People carry this 10 kg bottle jack in one hand by a folding bail. Measure from the axis of its two pivots, which cross the jack's centreline.

- Jack body: 95.2 mm across.
- Pivots: a 5 mm stud on each side, with 2.2 mm between the body and a 9 mm head. The studs are welded on with the bail already in place.
- Saddle: 43 mm across, its top 59 mm above the pivots when the jack is closed. The bail must swing over it and hang down on either side, out of the load's way.
- Fingers need about 20 mm above the saddle.
- On one side, the pump handle sweeps past 7 mm out from the body.
- Load: 100 N, upwards, in a bare or gloved hand.
- Outdoor use; 50,000 a year.

A bent strip suits a part that must lie in the 2.2 mm gap beside the body. It is S355, 15.5 by 1.52 mm, pierced, notched, coined and bent in a progressive die, then painted.

Left square, as sheared, the crossbar's four long edges could cut a bare hand that carries 100 N on them. So the die coins the strip's edges to a radius of 0.5 mm, all the way round, before it bends the strip.

The legs are 95.8 mm apart inside, 0.3 mm clear of the body on each side. The crossbar's underside is 80 mm above the pivots, which leaves 21 mm for fingers over the saddle. Swung down, the bar comes to rest against the body at about 138°.

With 100 N spread over an 80 mm hand, the bar sees at most 50 × 28.7/5.85 = 245 MPa, even if the corners give no support.

The 5.3 mm holes turn freely on the studs. They are plain rounds, because the studs go in through them. The strip runs 8.5 mm past the pivots and has rounded ends.

The model, in CadQuery:

```python
"""Bail."""

import cadquery as cq

BAIL_W = 15.5
BAIL_T = 1.52
BAIL_HALF = 47.9
BAIL_R = 4
BAIL_H = 81.5
BAIL_TAIL = 8.5
EDGE_R = 0.5  # coined, for a bare hand
STUD_D = 5
BAIL_HOLE = STUD_D + 0.3

inside = (
    cq.Workplane("XY", origin=(0, 0, -BAIL_TAIL))
    .box(2 * BAIL_HALF, BAIL_W, BAIL_H - BAIL_T + BAIL_TAIL, centered=(True, True, False))
    .edges("|Y and >Z")
    .fillet(BAIL_R)
)

bail = (
    cq.Workplane("XY", origin=(0, 0, -BAIL_TAIL))
    .box(2 * (BAIL_HALF + BAIL_T), BAIL_W, BAIL_H + BAIL_TAIL, centered=(True, True, False))
    .edges("|Y and >Z")
    .fillet(BAIL_R + BAIL_T)
    .cut(inside)
    .edges("|X and <Z")
    .fillet(BAIL_R)
    .faces("|Y")
    .edges("|X and (not <Z)")  # the crossbar's long edges; the rounding runs on round the strip
    .fillet(EDGE_R)
    .cut(cq.Workplane("YZ").circle(BAIL_HOLE / 2).extrude(BAIL_H, both=True))
)

result = bail
```
